On the front end of a breaker's camshaft, one part has three jobs: it stretches the closing spring, moves the "charged" pointer and works the switch that stops the charging motor.

Datum: the shaft's axis and the mechanism plate's front face, seen from the front, spring discharged. The shaft turns clockwise.
- Shaft: 20 mm, ending 16 mm off the plate, with a vertical 6 mm pin hole 10.5 mm off it.
- Spring pin: 16 mm seat, 25 mm to the left. The spring pulls with up to 2,100 N, 44 mm off the plate; its coils begin 18 mm off it.
- Pointer strap: 3 mm thick, with a 44 mm eye, 1.8 to 4.8 mm off the plate. It must move 18 mm; its eye's centre lies at 66° above the right-hand horizontal.
- Switch: a 6 mm roller, 43 mm from the shaft at 40° below the right-hand horizontal, 4.5 to 9.5 mm off the plate. It changes over at 1.1 mm of its 3 mm travel, and must do so at 185° of turn, 3° before the shaft comes to rest.

2,000 a year, 10,000 operations.

Spring, pointer and switch must keep time with one another, so crank, eccentric and switch nose are milled from one piece of flat S355. It is zinc-plated once the spring's pin is welded in.

At the back is the eccentric, a disc of 43.7 mm set 9 mm off the shaft, which gives the strap its 18 mm. It is 4 mm thick for the 3 mm strap.

In front of it lies the web, 11 mm thick. The torque is at most 2,100 N x 25 mm = 52 N m, and a 6 mm cross pin passes it to the shaft. There is 8 mm of metal round the shaft and 6 mm round the spring's pin. That pin's seat is 9 mm deep and stops 2 mm short of the web's back, because the strap sweeps behind it.

The nose reaches 42.5 mm from the shaft. The switch's roller begins at 40 mm, so it is pushed by up to 2.5 mm: well past changeover, yet within its travel.

The model, in build123d:

```python
"""Spring crank, built about the shaft's axis, with X to the right, Y up and Z to the front.

Z = 0 is the crank's back, 1 mm off the plate's front face. The two LEVEL values count from 74 mm behind that face.
"""

from math import acos, atan2, cos, degrees, dist, radians, sin
from build123d import *

ORIGIN = (0, 0)
CUT = Mode.SUBTRACT


def polar(centre, radius, angle):
    return centre[0] + radius * cos(radians(angle)), centre[1] + radius * sin(radians(angle))


def heading(a, b):
    return degrees(atan2(b[1] - a[1], b[0] - a[0]))


def seen_from(origin, point):
    return point[0] - origin[0], point[1] - origin[1]


LASER_PLAY = 0.3
CAMSHAFT = (70, 580)
CAM_JOURNAL = 20
CHARGED = 188
SPRING_CRANK_R, SPRING_CRANK_LEVEL, SPRING_CRANK_T, CROSS_PIN_LEVEL, HOOK_PIN_D = 25, 75, 15, 84.5, 16
CROSS_PIN_D, CROSS_PIN_L, ECCENTRIC_T, HOOK_SEAT = 6, 30, 4, 6
CLOSING_HOOK = polar(CAMSHAFT, SPRING_CRANK_R, 180)
ECCENTRIC_D = 44
ECCENTRIC = polar(CAMSHAFT, 9, 66)
LIMIT_POINTS = -40
LIMIT_NOSE = polar(ORIGIN, 34.5, LIMIT_POINTS + CHARGED + 5)
LIMIT_NOSE_R = 8


def tangent_angle(a, b, radius_a, radius_b):
    return degrees(acos((radius_a - radius_b) / dist(a, b)))


def web(*eyes):
    """Eyes of (centre, radius), anticlockwise, and the tangents round them."""
    ways = [heading(a, b) - tangent_angle(a, b, radius_a, radius_b) for (a, radius_a), (b, radius_b) in zip(eyes, (*eyes[1:], eyes[0]))]
    with BuildSketch() as sketch:
        with BuildLine():
            arcs = [CenterArc(*eye, start, (end - start) % 360) for eye, start, end in zip(eyes, (ways[-1], *ways), ways)]
            for before, after in zip((arcs[-1], *arcs), arcs):
                Line(before @ 1, after @ 0)
        make_face()
    return sketch.sketch


def circles(diameter, *places):
    with BuildSketch() as sketch:
        with Locations(*(places or [ORIGIN])):
            Circle(diameter / 2)
    return sketch.sketch


def spring_crank_web():
    return web((ORIGIN, 18), (LIMIT_NOSE, LIMIT_NOSE_R), (seen_from(CAMSHAFT, CLOSING_HOOK), 14))


with BuildPart() as crank:
    extrude(circles(ECCENTRIC_D - LASER_PLAY, seen_from(CAMSHAFT, ECCENTRIC)), ECCENTRIC_T)  # drives the charge pointer
    extrude(Pos(0, 0, ECCENTRIC_T) * spring_crank_web(), SPRING_CRANK_T - ECCENTRIC_T)
    extrude(circles(CAM_JOURNAL), SPRING_CRANK_T, mode=CUT)
    extrude(Pos(0, 0, HOOK_SEAT) * circles(HOOK_PIN_D, seen_from(CAMSHAFT, CLOSING_HOOK)), SPRING_CRANK_T, mode=CUT)
    extrude(Plane.XZ * circles(CROSS_PIN_D, (0, CROSS_PIN_LEVEL - SPRING_CRANK_LEVEL)), CROSS_PIN_L, both=True, mode=CUT)

result = crank.part
```
